Design the board that closes either side of a wooden loudspeaker cabinet; left and right should be interchangeable. It is glued between two corner rails whose outermost faces are 356 mm apart, top to bottom. Each rail has an outer arm 9 mm thick that reaches 28 mm in from that face, and behind the arm a seat at 19 mm. The rail's inner side ends 19 mm in from the cabinet's outermost side plane, and the board should finish flush there. The rails are 229 mm long, front to back, and must take knocks before the board does. A flat metal plate closes the upper part of the rear, its face 1 mm inside the rails' ends. When the cabinet is snatched up, the board carries 160 N of tension along its height. The joints must be airtight. It's used indoors, and we need 6,000 a year.

I use mahogany, edge-glued and quarter-sawn so that it moves little, with the grain running up the side along the load. The seats are 356 − 2 × 19 = 318 mm apart, which is the length.

At 18 mm thick and flush inside, the outer face sits 1 mm below the rails, so they meet a wall or a door frame first. A width of 227 leaves the same 1 mm at front and rear.

Each end is rebated from outside, 8 deep and 9 long. That leaves a tongue 10 thick, which fills the space behind the rail's arm. The lap alone gives 9 × 227 = 2,043 mm² of glue, so 160 N is 0.08 MPa, and the stepped joint has no straight path for air. Open rebates can be routed right through.

Both outer long edges and the inner front edge are rounded to 2 mm. The inner rear edge stays square, so no groove shows beside the metal plate.

The part in CadQuery (millimetres):

```python
"""Side board, lying on its inner face: x runs along its height, y from front to rear, z outwards; the origin is the middle of the inner face."""

import cadquery as cq

DEPTH = 229
HEIGHT = 356
BOARD, PROUD, EASE = 18, 1, 2  # the rails stand proud of the boards; edges are eased
TONGUE_L = 9
TONGUE_T = 10
WALL = BOARD + PROUD
INNER_H = HEIGHT - 2 * WALL
BOARD_W = DEPTH - 2 * PROUD

length = INNER_H

board = (
    cq.Workplane("XY")
    .box(length, BOARD_W, BOARD, centered=(True, True, False))
    .edges("|X and (>Z or <Y)")
    .fillet(EASE)
)
rebates = (
    cq.Workplane("XY", origin=(0, 0, TONGUE_T))
    .pushPoints([(-length / 2, 0), (length / 2, 0)])
    .rect(2 * TONGUE_L, DEPTH)
    .extrude(BOARD)
)

result = board.cut(rebates)
```
